Inside the welded cradle of a welding positioner, a removable plate carries the motor and a spindle bearing, and it must return to the same place each time. This lug joins it to the cradle's 4 mm steel wall. With the plate's M6 fixing screw as datum, the wall's inner face is 6 mm away and a 6 mm dowel stands 12 mm along the wall. The screw reaches 6.5 mm past the plate's face, and the dowel 8 mm. The wall's edge stops 0.5 mm short of that face and must not touch the plate. Sideways load is up to 400 N. 800 are needed a year.

A short block of S235 flat bar does this: it welds to the wall and takes both a thread and a dowel. It is sawn to 32 mm from a 15 x 10 mm section, and 2 mm comes off the plate's side after welding, which leaves 8 mm.

The 8 mm thickness gives the dowel its full 8 mm of seat and holds the screw's 6.5 mm of thread. The holes are 12 mm apart, which leaves 6 mm of steel between them. The lug reaches 9 mm past their line on the free side, so 6 mm remains there too, and 7 mm remains beyond the dowel.

The lug stands 0.5 mm proud of the wall's edge, so the plate bears on the lug alone. That face and the dowel hole are machined after welding, since the heat would move them.

The model, in build123d:

```python
"""Dowel lug."""

from build123d import *

TAB_L = 20
TAB_W = 15
TAB_T = 8
TAB_IN = 6
DOWEL_D = 6
DOWEL_STEP = 12
UP = (Align.CENTER, Align.CENTER, Align.MIN)
more = DOWEL_STEP

with BuildPart() as lug:
    with Locations((TAB_L / 2, TAB_IN)):
        Box(TAB_L + more, TAB_W, TAB_T, align=(Align.MAX, Align.MAX, Align.MIN))
    Cylinder(6 / 2, TAB_T, align=UP, mode=Mode.SUBTRACT)
    if more:
        with Locations((-more, 0)):
            Cylinder(DOWEL_D / 2, TAB_T, align=UP, mode=Mode.SUBTRACT)

result = lug.part
```
